The gripper arm on our underwater vehicle has a short link between shoulder and wrist. One side of it is driven by servos. You design the other side, which runs on plain pivots.

The two pivots are 85 mm apart. Each is a plastic bush of 5 mm diameter and 2.4 mm length, with an 8 mm flange on the outside that must not clamp your part. Midway between them a spacer block ties the two sides together, with two 2.9 mm tapping screws, 14 mm apart along the line of the pivots. A cable clip lies on your outer face there; it is 22 mm long, reaches 10.5 mm to one side of that line, and needs a flat surface to close against.

At worst the link carries 0.84 N m in its plane, with the arm held level in air. It works in fresh and salt water with silt. Ten a year.

Everything here lies in one plane, so a flat bar will do, laser-cut from 5052 aluminium, tumbled and anodised for salt water.

The bush is 2.4 mm long and must turn freely, so I take 2 mm sheet: 0.4 mm of end play remains under the flange. The pivot holes are 5.2 mm, for 0.2 mm of play on the bush, at 85 mm centres.

The clip needs a face out to 10.5 mm from the middle, which sets the width at 21 mm. The ends are full radii round the pivots, with 7.9 mm of metal left beside each hole and nothing to catch on weed. Two 3.4 mm holes in the middle, 14 mm apart, pass the block's screws.

Even if this side carried all of the 0.84 N m, the section through a screw hole, with a modulus of about 146 mm³, would see 840/146 = 6 MPa. Stiffness and the clip decide the size, not strength.

CAD program (CadQuery, mm):

```python
"""Idle bar."""

import cadquery as cq

CLEAR = {3: 3.4, 4: 4.5, 5: 5.5, 6: 6.6, 8: 9}
FIT = 0.2
BUSH_D = 5
SHEET_T = 2
LINK_L = 85
LINK_W = 21
TIE_SCREWS = 14
SIDES = (-1, 1)
holes = [(end * LINK_L / 2, 0) for end in SIDES]
diameter = BUSH_D + FIT

bar = (
    cq.Workplane("XY")
    .slot2D(LINK_L + LINK_W, LINK_W)
    .pushPoints([(side * TIE_SCREWS / 2, 0) for side in SIDES])
    .circle(CLEAR[3] / 2)
    .pushPoints(holes)
    .circle(diameter / 2)
    .extrude(SHEET_T / 2, both=True)
)

result = bar
```
